This part folds down over a hand truck's nose plate to carry light, bulky goods, and folds up between the rails when not in use. Heights are from the nose plate's underside; depths are from the rails' front.

- It turns on two 12 mm bushes, 24 mm up and 22 mm back, each running from 85 to 119 mm off the centre plane.
- The nose plate's load face is 7 mm up, and flat to 161 mm in front. A wall stands 16 mm behind the pivot.
- Folded up, it stays below a crossmember at 550 mm. Spring clips at 338 mm snap over 22 mm rounds centred 96.5 mm off the centre plane.
- A 50 × 4 mm flat bar is riveted across its back, with 4.8 mm rivets on those same centres, at 330 and 356 mm.
- Folded down, it reaches at least 400 mm in front and takes 400 N at its far edge, repeatedly.
- Outdoors; 20,000 a year.

A single tube bent to a U gives both arms and the far edge without a joint. The clips set its diameter at 22 mm; the wall is my choice.

With 400 N at the end, the far tube's centre lies 318 mm beyond the nose plate's support. Two arms with a 4 mm wall see 400 × 318 / (2 × 874) = 73 MPa. A 2 mm wall would see 110, above the 100 or so that 6061-T6 bears again and again. The thick wall also helps at the rivet holes, which lie on the stretched side.

The tube is pierced, bent soft to a 50 mm radius, then aged to T6 and anodised. Its top is at 536 mm, 14 mm under the crossmember, and folded down it reaches 490 mm in front of the rails.

The arms end 11 mm past the pivot holes. Their corners then swing on a 15.6 mm radius, just inside the wall at 16 and the plate at 17. The pivot holes are 12.2 mm.

The part in FreeCAD (millimetres):

```python
"""Extender. For light, bulky loads: 80 kg spread over it, or 40 kg at its end.

Drawn folded up: z from the nose plate's underside, y back from the arms' centreline, which lies 22 behind the rails' front.
"""

import math

import FreeCAD as App
import Part
from FreeCAD import Vector

RIVET_HOLE = 5
NOSE_BOLT_Z = (24, 92)
EXTENDER_X = 96.5
EXTENDER_TOP = 525
EXTENDER_D = 22
EXTENDER_WALL = 4  # bears its rated load again and again, at the nose plate's edge and at the rivet holes
EXTENDER_R = 50  # the tightest bend that the tube bears
EXTENDER_END = 11
FLAT_Z = 343
FLAT_RIVETS = [(x, z) for x in (EXTENDER_X, -EXTENDER_X) for z in (-13, 13)]
PIVOT_BUSH_HOLE = 12.2


def hoop(half, foot, top, radius, diameter, wall):
    """A tube bent to a U that stands on its two ends."""
    start = Vector(half, 0, foot)
    bend_x = half - radius
    bend_z = top - radius
    mid = radius * math.sqrt(0.5)
    path = Part.Wire([
        Part.LineSegment(start, Vector(half, 0, bend_z)).toShape(),
        Part.Arc(
            Vector(half, 0, bend_z),
            Vector(bend_x + mid, 0, bend_z + mid),
            Vector(bend_x, 0, top),
        ).toShape(),
        Part.LineSegment(Vector(bend_x, 0, top), Vector(-bend_x, 0, top)).toShape(),
        Part.Arc(
            Vector(-bend_x, 0, top),
            Vector(-bend_x - mid, 0, bend_z + mid),
            Vector(-half, 0, bend_z),
        ).toShape(),
        Part.LineSegment(Vector(-half, 0, bend_z), Vector(-half, 0, foot)).toShape(),
    ])

    def sweep(r):
        profile = Part.Wire([Part.Circle(start, Vector(0, 0, 1), r).toShape()])
        return path.makePipeShell([profile], True, False)

    return sweep(diameter / 2).cut(sweep(diameter / 2 - wall))


loop = hoop(EXTENDER_X, NOSE_BOLT_Z[0] - EXTENDER_END, EXTENDER_TOP, EXTENDER_R, EXTENDER_D, EXTENDER_WALL)

pivot_hole = Part.makeCylinder(
    PIVOT_BUSH_HOLE / 2,
    2 * (EXTENDER_X + EXTENDER_D),
    Vector(-EXTENDER_X - EXTENDER_D, 0, NOSE_BOLT_Z[0]),
    Vector(1, 0, 0),
)
rivet_holes = [
    Part.makeCylinder(RIVET_HOLE / 2, EXTENDER_D, Vector(x, 0, FLAT_Z + z), Vector(0, 1, 0))
    for x, z in FLAT_RIVETS
]

result = loop.cut([pivot_hole] + rivet_holes)
Part.show(result)
```
